Joins a drone's landing leg to the underside of its frame. The leg is a carbon tube of 25 mm that leans outward by 18.5°. Its axis meets the flat underside of a 24 mm wide rail 2 mm outboard of the rail's middle; take that point as zero. The rail has M5 threads 27 mm fore and aft of it. Beside the rear legs the battery slides down 17.8 mm inboard of it, with 0.3 mm of play, so the joint may reach at most 17.5 mm inboard. In a hard landing the leg pushes up with 667 N, while a brace lower down leaves 356 N sideways at this joint. The joint must stay tight through years of vibration, in wet and chemicals. The yearly need is 2,400.

An angled joint with a tube socket would take several milling set-ups in metal, so I mould it in glass-filled nylon. The mould opens along the leg and parts on the slanted flange.

The tube enters 49 mm and stops on a small ledge. The bore tapers from 26.2 mm at the mouth to 25.1 mm at the ledge, which gives draft and room for adhesive. An M4 bolt across, 40 mm down, secures the bond.

The flange is 35 x 72 mm and 5 mm thick. Nylon creeps under a tightened screw, so the two screw holes are 8 mm and take steel sleeves that carry the preload. Two gussets run fore and aft from the tube and support the flange beside the screws. The roots have a 1 mm radius; a larger one would gather material and sink.

The model, in FreeCAD:

```python
"""Leg socket. The origin is where the leg's axis meets the rail; z runs up the leg, -x toward the drone's middle."""

from math import atan2, degrees, radians, cos, tan

import FreeCAD as App
import Part
from FreeCAD import Vector

ARM_Z = 565
CLEAR = {3: 3.4, 4: 4.5, 5: 5.5, 6: 6.2, 8: 8.2}  # holes for screws
RAIL_H = 40
SKID_X = 319
SKID_Z = 21
LEG_TOP_X = 144
LEG_D = 25
LEG_GAP = 9
SPLAY = degrees(atan2(SKID_X - LEG_TOP_X, ARM_Z - RAIL_H / 2 - SKID_Z))
TEE_WALL = 3
LEG_SOCKET_L, LEG_FLANGE, LEG_FLANGE_T, LEG_SCREW_Y, LEG_BOLT_Z = 58, (35, 72), 5, 27, -40
LEG_GUSSET_X, LEG_ROOT_R = (-12, 6.5), 1  # the gussets stand close beside the screws; a larger round at their roots would sink
LIMITER_D = 8


def rod(d, start, end, draft=0):
    """A cylinder from start to end, which narrows on the way if it has draft."""
    start = Vector(start)
    way = Vector(end) - start
    if draft:
        return Part.makeCone(d / 2, d / 2 - way.Length * tan(radians(draft)), way.Length, start, way)
    return Part.makeCylinder(d / 2, way.Length, start, way)


def turned(profile):
    """A body of revolution from (diameter, place along the axis) corners."""
    points = [Vector(d / 2, 0, a) for d, a in profile]
    face = Part.Face(Part.makePolygon(points + points[:1]))
    return face.revolve(Vector(0, 0, 0), Vector(0, 0, 1), 360)


def rectangle(x, z, width, length):
    """A level rectangle, centred on y = 0."""
    a, b = width / 2, length / 2
    corners = [(x - a, -b, z), (x + a, -b, z), (x + a, b, z), (x - a, b, z), (x - a, -b, z)]
    return Part.makePolygon([Vector(*corner) for corner in corners])


def rounded_rectangle(width, length, r):
    """A rectangle with round corners, centred on the origin."""
    a, b = width / 2, length / 2
    k = r * (1 - cos(radians(45)))
    return Part.Wire([
        Part.LineSegment(Vector(-a + r, -b, 0), Vector(a - r, -b, 0)).toShape(),
        Part.Arc(Vector(a - r, -b, 0), Vector(a - k, -b + k, 0), Vector(a, -b + r, 0)).toShape(),
        Part.LineSegment(Vector(a, -b + r, 0), Vector(a, b - r, 0)).toShape(),
        Part.Arc(Vector(a, b - r, 0), Vector(a - k, b - k, 0), Vector(a - r, b, 0)).toShape(),
        Part.LineSegment(Vector(a - r, b, 0), Vector(-a + r, b, 0)).toShape(),
        Part.Arc(Vector(-a + r, b, 0), Vector(-a + k, b - k, 0), Vector(-a, b - r, 0)).toShape(),
        Part.LineSegment(Vector(-a, b - r, 0), Vector(-a, -b + r, 0)).toShape(),
        Part.Arc(Vector(-a, -b + r, 0), Vector(-a + k, -b + k, 0), Vector(-a + r, -b, 0)).toShape(),
    ])


RAIL_FACE = App.Rotation(Vector(0, 1, 0), SPLAY)  # as a leg socket sees it
rail_normal = RAIL_FACE.multVec(Vector(0, 0, 1))
drilled = True

socket = rod(LEG_D + 2 * TEE_WALL, (0, 0, -LEG_SOCKET_L), (0, 0, 8), draft=-0.65)
for x in LEG_GUSSET_X:
    sections = [rectangle(x, z, thickness, length)
                for z, thickness, length in ((5, 3.4, LEG_FLANGE[1] - 3), (-48, 2.3, 14))]
    socket = socket.fuse(Part.makeLoft(sections, True, True))

# tube and gussets end halfway into the flange
above = Part.makeBox(100, 100, 50, Vector(-50, -50, -LEG_FLANGE_T / 2))
socket = socket.cut(above.rotated(Vector(0, 0, 0), Vector(0, 1, 0), SPLAY))

sections = []
for depth in (0, LEG_FLANGE_T):
    section = rounded_rectangle(LEG_FLANGE[0] - depth / 10, LEG_FLANGE[1] - depth / 10, 4)
    section.Placement = App.Placement(Vector(0, 0, -depth / cos(radians(SPLAY))), RAIL_FACE)
    sections.append(section)
socket = socket.fuse(Part.makeLoft(sections, True, True)).removeSplitter()

on_tube = [edge for face in socket.Faces if isinstance(face.Surface, Part.Cone)
           for edge in face.Edges if not isinstance(edge.Curve, (Part.Line, Part.Circle))]
on_flange = [edge for edge in socket.Edges
             if abs(edge.CenterOfMass.dot(rail_normal) + LEG_FLANGE_T) < 0.01
             and 17 < abs(edge.CenterOfMass.y) < 30]  # along the gussets
roots = [edge for edge in on_tube + on_flange if edge.Length > LEG_FLANGE_T]
socket = socket.makeFillet(LEG_ROOT_R, roots)  # between flange, tube and gussets

socket = socket.cut(turned([
    (0, -LEG_SOCKET_L), (LEG_D + 1.2, -LEG_SOCKET_L), (LEG_D + 0.1, -LEG_GAP), (LEG_D - 1.4, -LEG_GAP),
    (LEG_D + 0.1, 3 - LEG_GAP), (LEG_D + 0.5, 8), (0, 8),
]))
if drilled:
    socket = socket.cut(rod(CLEAR[4], (-LEG_D, 0, LEG_BOLT_Z), (LEG_D, 0, LEG_BOLT_Z)))
    for y in (-LEG_SCREW_Y, LEG_SCREW_Y):
        place = Vector(0, y, 0)
        socket = socket.cut(rod(LIMITER_D, place + rail_normal, place - rail_normal * (LEG_FLANGE_T + 1)))

result = socket
Part.show(result)
```
